The installer lays eight cores in a holder, trims them, and the jack's covers then push the holder onto the terminals. Datum: y rearward from the port's face, x and z from the jack's axis, in mm.

- Cable comes from behind, on the axis; four pairs spread to both sides.
- Cores: 1.0 to 1.6 across. They must stay put while being trimmed.
- Terminals: 0.35 thick at x ±3.4, z 3.0, 0.5, −2.0, −4.5, tips at y 22.7. The cores must end with their backs at y 21.9.
- Two towers, 1.9 × 10.8, surround the terminals, centred on z −0.75, up to y 22.85 from a base at y 19.5.
- A key rib, 6 wide, z 4.9 to 6.0, is as tall as the towers.
- Side skirts leave |x| 5.6 free; the covers leave |z| 8.
- Covers push at y 25 with up to 260 N in all, sliding on the back as they close.
- V-0 plastic, dry rooms. Make 500,000 a year.

With up to 260 N on it, the holder should be stiff, so it is moulded in polycarbonate, PC V0. Two slides form the wire slots.

It is a cap 10.9 × 14.6 mm with a 2 mm back plate. The pairs come through a central opening, 3.8 × 9.6 mm, split by a divider. Each core goes into a side slot at its terminal's height. The slot leads in to a 1.2 mm neck that keeps a thick core in its 1.5 mm seat. Behind the seat a 0.9 mm tail grips thin cores.

As the terminal pushes the core back, the tail's end and a square post, 1.1 mm wide, stop it at y 21.9. They stand on either side of the blade, so the core can't bend away from it.

The back edges have 0.8 mm radii where the covers slide. A notch takes the key rib; turned round, the holder would stand more than 3 mm proud. An arrow marks the keyed end.

The model, in CadQuery:

```python
"""Wire manager."""

import cadquery as cq

height = 18.4
top = height / 2
draft = 0.6
gap = 0.1
pusher_y = 25
idc_x = 3.4
idc_z = -0.75
idc_pitch = 2.5
idc_zs = [idc_z + (1.5 - i) * idc_pitch for i in range(4)]
base_back = 19.5
tower_w = 1.9
tower_l = 10.8
rib_w = 6
wire_slot, wire_neck, wire_tail, seat_y, wire_y = 1.5, 1.2, 0.9, 20.6, 21.9  # for cores of 1 to 1.6
manager_w, manager_h, manager_t, manager_plate = 10.9, 14.6, 1.1, 2
manager_front, manager_back = base_back + gap, pusher_y - gap / 2


def front(y):
    """A workplane (x, z) at y that faces the port."""
    return cq.Workplane("XZ", origin=(0, y, 0))


def rear(y):
    """A workplane (-x, z) at y that faces the cable."""
    return cq.Workplane(cq.Plane(origin=(0, y, 0), xDir=(-1, 0, 0), normal=(0, 1, 0)))


plate = manager_back - manager_plate
manager = (
    rear(manager_front)
    .rect(manager_w, manager_h)
    .extrude(manager_back - manager_front, taper=draft)
    .faces(">Y")
    .edges("|X")
    .fillet(0.8)  # the covers slide on these edges
)

# for the towers, and a notch for the key rib
pocket = (
    rear(manager_front)
    .center(0, idc_z)
    .rect(2 * (idc_x + gap) + tower_w, tower_l + 2 * gap)
    .extrude(plate - manager_front, taper=draft)
)
notch = (
    rear(manager_front)
    .center(0, top / 2)
    .rect(rib_w + 0.4, top)
    .extrude(plate - manager_front, taper=draft)
)
manager = manager.cut(pocket).cut(notch)

# the pairs come through on both sides of a divider
opening = (
    cq.Sketch()
    .rect(3.8, 9.6)
    .vertices()
    .fillet(1.2)
    .reset()
    .rect(manager_w, manager_t, mode="s")
)
manager = manager.cut(
    front(manager_back).center(0, idc_z).placeSketch(opening).extrude(manager_plate)
)

# an arrow points to the keyed end
manager = manager.cut(
    front(manager_back).polyline([(-1.1, 4.7), (1.1, 4.7), (0, 6.3)]).close().extrude(0.2)
)

# wire slots: a lead-in, a neck that keeps a thick core in its seat, and a tail that grips a thin one
half = [
    (manager_front, wire_slot / 2 + 0.15),
    (seat_y - 0.5, wire_neck / 2),
    (seat_y, wire_neck / 2),
    (seat_y, wire_tail / 2),
    (wire_y, wire_tail / 2),
]
slot = (
    cq.Sketch()
    .polygon([*half, *[(y, -z) for y, z in half[::-1]], half[0]])
    .vertices(">X")
    .fillet(0.4)
    .reset()
)
slots = (
    cq.Workplane("YZ")
    .placeSketch(*[slot.moved(cq.Location((0, z, 0))) for z in idc_zs])
    .extrude(manager_w, both=True)
)
seats = (
    cq.Workplane("YZ")
    .pushPoints([(seat_y, z) for z in idc_zs])
    .circle(wire_slot / 2)
    .extrude(manager_w, both=True)
)
manager = manager.cut(slots).cut(seats)

# stuffers, just inside the blades
stuffers = (
    front(plate)
    .center(0, idc_z)
    .rarray(2 * (idc_x - 0.9), idc_pitch, 2, 4)
    .rect(manager_t, manager_t)
    .extrude(plate - wire_y)
)
manager = manager.union(stuffers)

result = manager
```
